An oval piston in an air cylinder needs a seal that works in both directions.

1. Bore: 54.5 x 29.5 mm, flats with round ends, polished and greased.
2. Groove in the piston: 4.5 mm wide, its root 3 mm inside the bore's outline all round. The piston's edge lies 0.35 mm inside the bore.
3. Pressure up to 6 bar, on either side in turn. The tube's flats may then bulge by about 0.15 mm.
4. Stroke 40 mm at 300 mm/s, two million strokes.
5. Friction must stay low, as the cylinder gives only about 700 N.
6. The tube is pushed over the fitted seal; its mouth has a cone 1 mm wide.
7. Quantity: 1,000 a year.

An O-ring squeezed on a long flat would either rub hard or leak when the flat bulges. Two thin lips follow the wall instead, one for each direction, and the air itself presses them on.

Free, the lips reach 0.35 mm beyond the bore, more than twice the expected bulge, and well within the tube's 1 mm cone. They taper from about 1.05 mm at the root to 0.78 mm at the tip, and are hollow behind, so that they bend easily and rub little.

A web 2 mm thick joins them to a foot 4.2 mm wide, which has 0.3 mm of play in the groove. The foot is moulded 0.05 mm small on each side and grips the groove's root.

It is compression moulded in nitrile, which suits greased air cylinders. The mould parts in the valley between the lips, so no flash lies on a sealing edge.

CAD program (build123d, mm):

```python
"""Piston seal. Two hollow lips, one for each direction, which the air presses on the greased tube. Drawn as moulded."""

from build123d import *

EDGE = 0.3  # edge break
TUBE_L = 59
TUBE_W = 34
TUBE_WALL = 2.25
BORE_L, BORE_W = TUBE_L - 2 * TUBE_WALL, TUBE_W - 2 * TUBE_WALL
PISTON_GROOVE_DEPTH = 3
PISTON_SEAL_W, PISTON_SEAL_BAND, PISTON_SEAL_GRIP = 4.2, 0.9, 0.05  # the band that is stretched onto the groove's root
PISTON_SEAL_WEB, PISTON_SEAL_VALLEY, PISTON_SEAL_HOLLOW = 2, 0.45, 0.4  # the web stays so far inside the bore
LIP_OVER, LIP_SPAN, LIP_ROOT, LIP_TIP = 0.35, 3.4, 0.95, 0.7  # free lips: beyond the bore, edge to edge, thicknesses measured square to the bore's wall


def oval_path(inset=0):
    """The line round the tube's bore, from the middle of its back."""
    x, r = (BORE_L - BORE_W) / 2, BORE_W / 2 - inset
    with BuildLine(mode=Mode.PRIVATE) as path:
        Line((0, r), (x, r))
        ThreePointArc((x, r), (x + r, 0), (x, -r))
        Line((x, -r), (-x, -r))
        ThreePointArc((-x, -r), (-x - r, 0), (-x, r))
        Line((-x, r), (0, r))
    return path.wire()


def oval_sweep(*profile):
    """A ring round the tube's bore, from (inset, z) corners."""
    with BuildPart() as ring:
        with BuildSketch(Plane.YZ) as section:
            with BuildLine():
                Polyline(*[(BORE_W / 2 - inset, z) for inset, z in profile], close=True)
            make_face()
        sweep(section.sketch, path=oval_path())
    return ring.part


root, band, heel = PISTON_GROOVE_DEPTH + PISTON_SEAL_GRIP, PISTON_GROOVE_DEPTH - PISTON_SEAL_BAND, PISTON_SEAL_VALLEY + LIP_ROOT
face, web, edge = PISTON_SEAL_W / 2, PISTON_SEAL_WEB / 2, LIP_SPAN / 2
half = [(root, face - EDGE), (root - EDGE, face), (band, face), (heel + PISTON_SEAL_HOLLOW, web), (heel, web),
        (LIP_TIP - LIP_OVER, edge + LIP_TIP / 2), (-LIP_OVER, edge), (PISTON_SEAL_VALLEY, web - LIP_ROOT / 2)]
with BuildPart() as seal:
    add(oval_sweep(*half, *[(inset, -z) for inset, z in half[::-1]]))

result = seal.part
```
